Four lugs lift a complete substation of about 2900 kg, and on uneven slings two of them may carry it all: 14 kN upward each. The slings lean up to 30° from upright, in the plane of the lug. Each lug stands on a steel pad, 230 mm high, on the end wall of a tank. From the middle of the pad's face, the tank's rim and cover stand out 41 mm between 123 and 145 mm up, and the sling must pass above them. It takes a 3.25 t shackle with a 19 mm pin and a 27 mm jaw. The lugs live outdoors. Yearly need: 1200.

The load has to get from the pad, round the rim, to an eye above the cover. A flat plate does this in one piece, so I laser-cut it from 20 mm S235, which fits the 27 mm jaw and welds well.

- **Eye:** 22 mm for the 19 mm pin, 70 mm out and 215 mm up. That is 70 mm above the cover. Beside the hole, 28 × 20 mm carries 14 kN at 25 MPa.
- **Neck:** it runs from 45 to 95 mm out, 4 mm clear of the cover and central under the eye. A 30° lean adds 14 × tan 30° = 8.1 kN sideways. At the neck's foot, 105 mm lower, bending gives 8100 × 105 / 8333 = 102 MPa and the pull 14 MPa. That is half of yield.
- **Root:** 215 mm high, for a long weld on the pad. The outline tapers toward the bottom.

The inner corner under the rim has a 10 mm radius.

The part in FreeCAD (millimetres):

```python
"""Lifting hook. Reaches round the rim to an eye for a shackle of 3.25 t, so that the sling passes over the cover."""

import FreeCAD as App
import Part
from FreeCAD import Vector

BACK = Vector(0, 1, 0)

HOOK_T = 20
HOOK_EYE = (70, 215)
HOOK_EYE_D = 22
HOOK_PAD_H = 230

(x, z), r, foot, rim = HOOK_EYE, 25, 10 - HOOK_PAD_H / 2, HOOK_PAD_H / 2 - 5

# Corners (x, z) or (x, z, radius)
points = [
    (0, foot),
    (20, foot, 10),
    (x + r, 20, 40),
    (x + r, z + r + 5, r - 1),
    (x - r, z + r + 5, r - 1),
    (x - r, rim, 10),
    (0, rim),
]
corners = [Vector(p[0], -HOOK_T / 2, p[1]) for p in points]
outline = Part.makePolygon(corners + corners[:1])
part = Part.Face(outline).extrude(BACK * HOOK_T)

for u, v, radius in (p for p in points if len(p) == 3):
    middle = Vector(u, 0, v)
    edges = [e for e in part.Edges if e.CenterOfMass.distanceToPoint(middle) < 0.01]
    part = part.makeFillet(radius, edges)

eye = Part.makeCylinder(HOOK_EYE_D / 2, HOOK_T, Vector(x, -HOOK_T / 2, z), BACK)
part = part.cut(eye)

result = part
Part.show(result)
```
